This is the moving half of an arm's folding joint on a spraying drone: it joins a 40 mm carbon tube to a hinge that is locked by a hand-turned sleeve. Take x along the arm, y toward the fold and z along the pivot. The tube begins at x = 16, and an aluminium insert, bonded in it as far as x = 76, is tapped for M3 screws. The pivot is a 6 mm pin at x = 0, y = 30, between two fixed ears 42.4 mm apart, with an 18 x 1.5 mm friction lining on each side. The fixed half fills the barrel below y = 0 as far as x = 74. The sleeve has an M52 x 5 thread that starts at x = 30 when locked, and a 4 degree cone that grips both halves from x = 63, where its radius is 22.6 mm. Three leads must pass the pin, and the joint folds through 125 degrees, where the tongue stops on the fixed half's bridge between the ears: its top is at y = 24 and starts at x = -13. Locked, the arm carries 206 N at x = 622, or 128 N m. The joint is washed daily, and 3,600 are needed a year.

Half a threaded barrel with a hollow tongue is slow to mill from solid, and 3,600 a year pay for a die. I cast it in A380 and machine only the pads, pin hole and screw holes.

The shell covers the half of the tube on the fold side from x = 16 to 74, cast to 40.1 mm inside for a bond, with two countersunk M3 screws at 59 and 67. Four thread ridges stay as cast: their 51.4 mm crest and narrow flanks leave 0.5 mm of play in the sleeve, because the cone, not the thread, takes up the slack.

The tongue is 38.4 mm wide but hollow, with cheeks that the draft thins from 4.6 mm at the tip to 3.9 mm at the shell, so the leads pass inside. A strut round the pin keeps the nut's force from squeezing the cheeks together. Its pads are cast 40 mm apart and milled to 39.36, which leaves 0.04 mm with both linings in. The tongue's front runs into the shell in a 3 mm radius, as the bending passes there.

The part in CadQuery (millimetres):

```python
"""Hinge saddle. The moving half: bonded and screwed on the arm tube, with the tongue and the other half of the thread."""

import math
import cadquery as cq

SEAT_D = 40.1
CLEAR = {3: 3.4, 4: 4.5, 5: 5.5, 6: 6.6}       # clearance holes
SINK_D = {3: 6.8, 4: 9}                        # countersinks, ISO 10642
PIN_Y = 30
PIN_HOLE = 6
HINGE_STOP = 125
EAR_GAP = 42.4
BRIDGE_Y = 24
THREAD_ROOT = 46.4
THREAD_PITCH = 5
THREAD_X = 33
THREAD_TURNS = 4
THREAD_CREST = 51.4
THREAD_LAND = 0.45
NOSE_X, NOSE_END, NOSE_ANGLE, HALF_GAP = 55, 74, 4, 0.3
TUBE_START = 16
LINING_T = 1.5
HINGE_PLAY = 0.04
TONGUE_W, CHEEK_T, BOSS_R, LUG_X = 38.4, 4.6, 9.5, -13
TOE_X, TONGUE_TOE = 32, [(26.8, THREAD_ROOT / 2 + 0.2, 3), (25.5, 50)]  # the tongue's front runs into the shell in a radius
PAD_W, PAD_CAST = EAR_GAP - 2 * LINING_T - HINGE_PLAY, 40  # over the tongue's two pads, milled and as cast
STRUT_R = 5.5                                  # a cored strut round the pin carries the nut's force between the cheeks
SADDLE_SCREWS = (59, 67)
CAST_DRAFT = 2


def tan(degrees):
    return math.tan(math.radians(degrees))


def outline(points):
    """A sketch from corners (u, v) or (u, v, radius)."""
    corners = [p[:2] for p in points]
    sketch = cq.Sketch().polygon(corners + corners[:1])
    for p in points:
        if len(p) > 2:
            sketch = sketch.reset().vertices(cq.selectors.NearestToPointSelector((p[0], p[1], 0))).fillet(p[2])
    return sketch.reset()


def nose_radius(x):
    return THREAD_ROOT / 2 - (x - NOSE_X) * tan(NOSE_ANGLE)


def threaded_half(start):
    """Half a barrel with its share of the M52 x 5 lock thread and of the tapered nose, on the +Y side."""
    root, crest, land = THREAD_ROOT / 2, THREAD_CREST / 2, THREAD_LAND / 2
    flank = (crest - root + 0.3) * tan(28) + land
    path = cq.Wire.makeHelix(THREAD_PITCH, 0.6 * THREAD_PITCH, root)
    ridge = (  # a little over half a turn about Z
        cq.Workplane("XZ")
        .polyline([(root - 0.3, -flank), (crest, -land), (crest, land), (root - 0.3, flank)])
        .close()
        .sweep(path, isFrenet=True)
    )
    centred = cq.Location((0, 0, -0.3 * THREAD_PITCH), (0, 0, 1), -0.3 * 360)
    profile = [(start, 0), (start, root), (NOSE_X, root), (NOSE_END - 0.6, nose_radius(NOSE_END - 0.6)), (NOSE_END, SEAT_D / 2 - 0.5), (NOSE_END, 0)]
    half = (
        cq.Workplane(cq.Plane((0, 0, 0), (1, 0, 0), (0, 0, -1)))
        .polyline(profile)
        .close()
        .revolve(360, (0, 0, 0), (1, 0, 0))
    )
    for k in range(THREAD_TURNS):
        place = cq.Location(cq.Plane((THREAD_X + k * THREAD_PITCH, 0, 0), (0, 1, 0), (1, 0, 0)))
        half = half.union(cq.Workplane(obj=ridge.val().moved(place * centred)))
    side = cq.Workplane("XY").box(200, 100, 100, centered=(True, False, True)).translate((0, HALF_GAP, 0))
    return half.intersect(side)


def folded_back(x, y):
    """Where a point of the fully folded arm lies when the arm is straight."""
    hinge = cq.Location((0, PIN_Y, 0), (0, 0, 1), -HINGE_STOP)
    return tuple((hinge * cq.Location((x, y - PIN_Y, 0))).toTuple()[0][:2])


def tongue_pocket():
    """The room between the tongue's cheeks and round the strut, open toward the tube."""
    inner, r = TONGUE_W / 2 - CHEEK_T, STRUT_R
    strut = [(-r - 0.5, 41), (-r + 0.2, PIN_Y - r, r - 0.5), (r - 0.2, PIN_Y - r, r - 0.5), (r + 0.2, 38), (r + 2, 38)]
    width = (
        cq.Workplane("YZ")
        .polyline([(-1, -inner - 42 * tan(1.5)), (41, -inner), (41, inner), (-1, inner + 42 * tan(1.5))])
        .close()
        .extrude(30, both=True)
    )
    return (
        cq.Workplane("XY")
        .placeSketch(outline([(-14, -1), (-14, 41), *strut, (21, 22), (21.6, -1)]))
        .extrude(inner + 2, both=True)
        .intersect(width)
    )


def saddle_casting():
    lug, heel = folded_back(LUG_X, BRIDGE_Y), folded_back(-4, BRIDGE_Y)
    tongue = [(TOE_X, 9), (TOE_X, 22), (27, 22, 6), (lug[0] + 4.5, lug[1]), lug, heel, (-4, PIN_Y - 8), (TUBE_START + 1, 9)]
    toe = (
        cq.Workplane("XZ")
        .placeSketch(outline([(LUG_X, 0), (TOE_X, 0), (TOE_X, THREAD_ROOT / 2 - 0.5), *TONGUE_TOE, (LUG_X, TONGUE_TOE[-1][1])]))
        .revolve(360, (0, 0, 0), (1, 0, 0))
    )
    boss = (
        cq.Workplane("XY", origin=(0, PIN_Y, 0))
        .circle(BOSS_R)
        .extrude(PAD_CAST / 2, taper=CAST_DRAFT)
        .mirror("XY", union=True)
    )
    seat = cq.Workplane("XY").cylinder(2 * NOSE_END + 10, SEAT_D / 2).rotate((0, 0, 0), (0, 1, 0), 90)
    return (
        cq.Workplane("XY")
        .placeSketch(outline(tongue))
        .extrude(TONGUE_W / 2, taper=CAST_DRAFT)
        .mirror("XY", union=True)
        .intersect(toe)
        .union(boss)
        .union(threaded_half(TUBE_START))
        .cut(seat)
        .cut(tongue_pocket())
    )


def sunk_hole(size, hole, depth):
    """The room for a countersunk screw along Y whose head's top is at the origin."""
    r = SINK_D[size] / 2
    return (
        cq.Workplane("XY")
        .polyline([(0, 1), (r + 1, 1), (hole / 2, hole / 2 - r), (hole / 2, -depth), (0, -depth)])
        .close()
        .revolve(360, (0, 0, 0), (0, 1, 0))
    )


hole = sunk_hole(3, CLEAR[3], 8)
pads = (
    cq.Workplane("XY", origin=(0, PIN_Y, PAD_W / 2))
    .circle(BOSS_R + 1)
    .extrude(2)
    .mirror("XY", union=True)
)
pin = cq.Workplane("XY", origin=(0, PIN_Y, 0)).circle(PIN_HOLE / 2).extrude(TONGUE_W, both=True)

saddle = saddle_casting().cut(pads).cut(pin)
for x in SADDLE_SCREWS:  # heads just under the round face
    saddle = saddle.cut(hole.translate((x, nose_radius(x + 3.4) - 0.3, 0)))

result = saddle
```
